Four screws a year, for the side guards of a walking combat robot. Members undo them by hand at the ringside.

- Datum: the guard's outer face.
- The guard is 2 mm thick, with a 3.4 mm hole.
- Behind it stands an aluminium post, 6 mm across, with an M3 thread 8 mm deep from its end.
- The class's width limit leaves 6 mm outside the datum.
- Finger torque is about 0.3 N m.
- Every gram counts, as the robot is close to its mass limit.
- Use is indoors, with knocks from opponents.

Fingers need a wide head, while the width limit wants a flat one. I make it 11 mm across and 4 mm high, which uses 4 of the 6 mm. The outer rim has a 1 mm chamfer. If the 3 mm of straight rim below it were smooth, two fingers would have to pinch it, at a friction of 0.3, with 0.3 / (0.3 x 0.011) = 91 N to pass 0.3 N m, more than many can. So that rim has a straight knurl: 34 grooves, about 1 mm apart and 0.4 mm deep, finished no wider than 11 mm. Their flanks slope at 45 degrees, which raises the grip there from 0.3 to (1 + 0.3) / (1 - 0.3) = 1.86. With half the pinch on the flanks and half on the crests the mean is 1.08, and a pinch of 0.3 / (1.08 x 0.011) = 25 N is enough.

The M3 stud is 8 mm long. After the 2 mm guard, 6 mm enters the post, twice the thread's diameter, and it stops 2 mm short of the thread's bottom. The first 1.5 mm under the head is thread run-out, and it stays inside the guard.

At 0.3 N m the pull is about 0.3 / (0.2 x 0.003) = 500 N. On the 5.0 mm2 of an M3 thread that is 100 MPa, far below what 7075 bears, so steel would only add mass. Head and stud are turned and knurled in one piece, then threaded and anodised. The pull of a finger-tight thread is too little to trust against knocks, which can shake the screw loose. So after anodising it gets a nylon locking patch, on the 6 mm that enters the post. An ordinary M3 patch may drag by up to about 0.4 N m, more than fingers give, so I order a light one, which drags by no more than 0.1 N m. That leaves 0.2 N m to tighten the screw, a pull of about 0.2 / (0.2 x 0.003) = 333 N. The patch wears each time the screw is undone; a screw that turns in without drag must be replaced.

The part in CadQuery (millimetres):

```python
"""Thumb screw."""

import cadquery as cq

LEAD_IN = 0.3
THUMB_D = 11
THUMB_H = 4
THUMB_CHAMFER = 1
THUMB_STUD = 8  # M3, with a light nylon locking patch on the last 6 mm
KNURL_GROOVES = 34  # about 1 mm apart
KNURL_DEPTH = 0.4

screw = (
    cq.Workplane("XY")
    .circle(THUMB_D / 2)
    .extrude(THUMB_H)
    .faces(">Z")
    .edges()
    .chamfer(THUMB_CHAMFER)
    .faces("<Z")
    .workplane()
    .circle(3 / 2)
    .extrude(THUMB_STUD)
    .faces("<Z")
    .edges()
    .chamfer(LEAD_IN)
)

# Straight knurl: a square on its corner cuts each groove, with flanks at 45 degrees
grooves = (
    cq.Workplane("XY")
    .polarArray(THUMB_D / 2, 0, 360, KNURL_GROOVES)
    .polygon(4, 2 * KNURL_DEPTH)
    .extrude(THUMB_H)
)

result = screw.cut(grooves)
```
